This rod links a floating screwdriver to the bar above it, guides the spring between them and sets the float's lowest position. Heights are from the top of the driver's lug.
- Lug: M4 thread, 13 deep, downward from 0; the rod goes in with medium-strength threadlocker.
- Fixed bar: from 37 to 47, with a 5.3 mm hole that the rod slides through.
- An M4 lock nut, 5 high, rests on the bar's top when the driver is down.
- Spring: 6 mm inside, 45 free, 37 fitted, squeezed by 12 more in each cycle.
- Pull at rest: 13 N from the spring and about 10 N of weight.
- One cycle for each screw driven, all day, in a dry workshop; no oil near the work.
- After each screw the rising bar picks the driver up at about 0.12 m/s.
- 300 a year.

A spring 45 mm long and 7 mm in mean diameter can bow sideways when pressed, so the rod has to fill it. At 5 mm it leaves 0.5 mm all round inside the coils and 0.15 mm in the bar's hole.

Stainless 303 comes as bright bar of that size and cuts well, so the sliding surface stays as bought. A length of 61.5 mm is sawn, and both ends are turned down and threaded M4 in a collet.

The lower end is 7.5 mm long, 6 mm of it thread and the rest a neck, so the 5 mm shoulder seats square on the lug. The upper thread starts at 45.5 mm, 1.5 mm below the bar's top, which lets the lock nut come fully down and leaves room to set it. Two plain M4 nuts, jammed together on this thread, screw the rod in like any stud; they take 2 × 3.2 = 6.4 mm of its 8.5 mm. The lock nut turns the same way, so setting it only presses the shoulder harder onto the lug.

The necks are 3 mm across. At rest they carry 23 N on 7.1 mm², or 3 MPa. The jerk when the bar picks up the driver's 1 kg is far harder. If only the rod gave way, at about 60 kN/mm, it would be 0.12 m/s × √(60,000,000 N/m × 1 kg) = 930 N, or 130 MPa. That is a swing of 65 MPa either way; even doubled at the necks' corners, it stays below the 240 MPa or so that 303 bears in endless cycles.

CAD program (CadQuery, mm):

```python
"""Guide rod."""

import cadquery as cq

BAR_Z = 398
BAR_H = 10
DRIVER_Z = 361


def turned(*outline):
    """Revolves (radius, z) about z."""
    return cq.Workplane("XZ").polyline(outline).close().revolve(360, (0, 0, 0), (0, 1, 0))


def guide_rod_outline():
    top = BAR_Z + BAR_H - DRIVER_Z
    return [(1.5, -7.5), (2, -7), (2, -1.5), (1.5, -1.5), (1.5, 0), (2.5, 0), (2.5, top - 3), (1.5, top - 3), (1.5, top - 1.5), (2, top - 1.5), (2, top + 6.5), (1.5, top + 7)]


outline = guide_rod_outline()
rod = turned((0, outline[0][1]), *outline, (0, outline[-1][1]))

result = rod
```
